- Carries the choke's movement across a carburetor's lid, from a lever on one side to one on the other, with a third lever near the middle that works the choke plate.
- Bearings: two reamed 6 mm bores in the aluminium lid, one from each side, not perfectly in line. Measured from the lid's centreline, they run from about 60 mm out to faces at 84.9 mm on the choke side and 86.8 mm on the far side.
- Each end lever is 1.5 mm thick, has a double-D hole for 6 mm with flats 4.5 mm apart, and is held by an M3 screw. The levers need 0.6 mm of clearance from the bearing faces.
- Middle lever: flat foot 7 mm wide, one M3 screw, 15.5 mm from the centreline toward the choke side. From the screw's axis the foot reaches 3.5 mm outward and, with the bend where the lever rises, 6.7 mm toward the centreline.
- Torque below 50 Nmm; it must turn with next to no friction.
- Dust, damp and vapour. 30,000 a year.

Two bores reamed from opposite sides never line up exactly, and this shaft must not bind. I grind it to 5.95 mm and thin it to 5.8 mm between its journals. Only about 10 mm at the outer end of each bore then guides it.

It is 175.5 mm long. At each end two flats, 1.3 mm long, form a shoulder that sets the lever 0.6 mm off the bearing face. The levers are 1.5 mm thick, so the end screws clamp them against the shoulders. For the middle lever there is a single flat 11.5 mm long with a tapped M3 hole. It lies parallel to the end flats, so all are milled in two positions, half a turn apart.

Strength is no issue: 50 Nmm twists the whole length by less than 0.1°, so the three levers stay in step. That leaves ease of machining to choose the material. Free-cutting steel bar is sawn, ground centreless, milled, drilled, tapped and zinc plated.

The part in CadQuery (millimetres):

```python
"""Countershaft."""

import cadquery as cq

SHAFT_PLAY = 0.05
WAIST, KEY = 0.2, 2.2  # how far the shaft is under 6 mm between its journals; half the width over its end flats
TRIP_Y = 87.4
OUTER_Y = -85.5

d = 6
size, pitch, length = 3, 0.5, 7  # the M3 threads
far, near = -TRIP_Y - 1.3, -OUTER_Y + 1.3


def end_thread(z, way):
    """A tapped hole in an end of the shaft, with its drill point."""
    core = (size - pitch) / 2
    depth = length + 3 * pitch
    profile = [
        (0, 0),
        (size / 2, 0),
        (size / 2, length),
        (core, length),
        (core, depth),
        (0, depth + 0.6 * core),
    ]
    return (
        cq.Workplane("XZ")
        .polyline([(r, z + way * h) for r, h in profile])
        .close()
        .revolve(360, (0, 0, 0), (0, 1, 0))
    )


def flat(z0, z1, height):
    """What is cut away over a flat on the +y side."""
    return cq.Workplane("XY", origin=(0, height, z0)).box(
        2 * d, d - height, z1 - z0, centered=(True, False, False)
    )


# A ground shaft along z
result = cq.Workplane("XY", origin=(0, 0, far)).circle((d - SHAFT_PLAY) / 2).extrude(near - far)

waist = (
    cq.Workplane("XY", origin=(0, 0, -77))
    .circle(d / 2)
    .circle((d - WAIST) / 2)
    .extrude(75 + 77)
)
result = result.cut(waist)

# keys have a flat on either side
for z0, z1 in [(far, -TRIP_Y), (-OUTER_Y, near)]:
    key = flat(z0, z1, KEY)
    result = result.cut(key).cut(key.mirror("XZ"))

# The flat on its +y side, and the thread through it
result = result.cut(flat(8.5, 20, 2.2))
plate_thread = cq.Workplane("XZ", origin=(0, 0, 15.5)).circle(size / 2).extrude(d, both=True)
result = result.cut(plate_thread)

result = result.cut(end_thread(far, 1)).cut(end_thread(near, -1))
```
